A robot's driven wheel needs an axle that takes torque from a gearbox and carries the wheel in two bearings of its own, 25 mm in bore and 24 mm wide together. Measured outward from the first bearing's inner face, the gearbox's 14 mm shaft ends at 24 mm and carries a 5 x 5 x 22 mm key from -1 to 21 mm; the wheel's hub has a 60 mm recess from 29 to 37 mm, three M5 screws on a 48 mm circle and a 5 mm dowel midway between two of them on a 22 mm radius. Peak torque is 15 N m, the wheel load is up to 440 N at 25 mm, and the yearly need is 2,000.

One turned piece in C45 joins shaft, bearings and hub, so there is no second coupling to work loose.

The 25 mm seat is ground. A 31 mm shoulder stops the outer inner ring and a circlip holds the other. The 14 mm bore slides over the gearbox's shaft, and its keyway is broached. Beyond the shaft's end the bore opens to 20 mm, wider than the keyway is deep, so the broach runs out freely.

The key's force is 15 / 0.007 = 2.1 kN. On about 17 x 2 mm of flank that is 63 MPa, easy for C45. At its corners the keyway leaves 2.9 mm of wall under the bearing seat and 2.3 mm under the circlip groove.

The flange is 59.96 mm across, so it centres the hub, and 7 mm thick for the M5 threads. The dowel is pressed into it.

The part in FreeCAD (millimetres):

```python
"""Axle. Z runs outward along it from the robot's middle; the first bearing's inner face lies at Z = 201."""

import math
import FreeCAD as App
import Part
from FreeCAD import Vector

Z = Vector(0, 0, 1)
LEAD_IN = 0.5
PILOT_PLAY = 0.04
DOWEL_D = 5
HUB_SCREW_R = 24
HUB_DOWEL_R = 22
HUB_DOWEL_ANGLE = -60
HUB_Y1 = 238
AXLE_D, AXLE_Y0, AXLE_FLANGE_R, AXLE_FLANGE_Y, AXLE_BORE_Y = 25, 197, 30, 231, 226
WHEEL_BEARING, WHEEL_BEARING_Y = (25, 47, 12), 201  # 6005
SHAFT_D = 14
SHAFT_KEY = (5, 22)


def polar(r, angles):
    return [(r * math.cos(math.radians(a)), r * math.sin(math.radians(a))) for a in angles]


HUB_HOLES = polar(HUB_SCREW_R, (0, 120, 240))
HUB_DOWEL = polar(HUB_DOWEL_R, [HUB_DOWEL_ANGLE])


def level(points, z):
    return [Vector(x, y, z) for x, y in points]


def rods(points, way, d, length):
    return [Part.makeCylinder(d / 2, length, p, way) for p in points]


def turned(outside, inside):
    """Revolves about Z; both profiles are (radius, z) with z rising."""
    points = [Vector(r, 0, z) for r, z in [*outside, *inside[::-1]]]
    face = Part.Face(Part.makePolygon(points + points[:1]))
    return face.revolve(Vector(0, 0, 0), Z, 360)


def keyway_depth(d, width):
    return d / 2 + 0.4 * width + 0.3


def keyway(d, width, z0, z1):
    return Part.makeBox(keyway_depth(d, width), width, z1 - z0, Vector(0, -width / 2, z0))


c, wide = LEAD_IN, WHEEL_BEARING[2]
b0, b1 = WHEEL_BEARING_Y, WHEEL_BEARING_Y + 2 * wide
r, flange = AXLE_D / 2, AXLE_FLANGE_R - PILOT_PLAY / 2

axle = turned(
    [(r - c, AXLE_Y0), (r, AXLE_Y0 + c), (r, b0 - 1.3), (11.95, b0 - 1.3), (11.95, b0), (r, b0),  # DIN 471 groove
     (r, b1), (r + 3, b1), (r + 3, AXLE_FLANGE_Y), (flange, AXLE_FLANGE_Y), (flange, HUB_Y1 - 1), (flange - 1, HUB_Y1)],
    [(SHAFT_D / 2 + c, AXLE_Y0), (SHAFT_D / 2, AXLE_Y0 + c), (SHAFT_D / 2, AXLE_BORE_Y), (10, AXLE_BORE_Y), (10, HUB_Y1)])
axle = axle.cut(keyway(SHAFT_D, SHAFT_KEY[0], AXLE_Y0, AXLE_BORE_Y))
axle = axle.cut(rods(level(HUB_HOLES, HUB_Y1), -Z, 5, HUB_Y1 - AXLE_FLANGE_Y))
axle = axle.cut(rods(level(HUB_DOWEL, HUB_Y1), -Z, DOWEL_D, HUB_Y1 - AXLE_FLANGE_Y))

result = axle
Part.show(result)
```
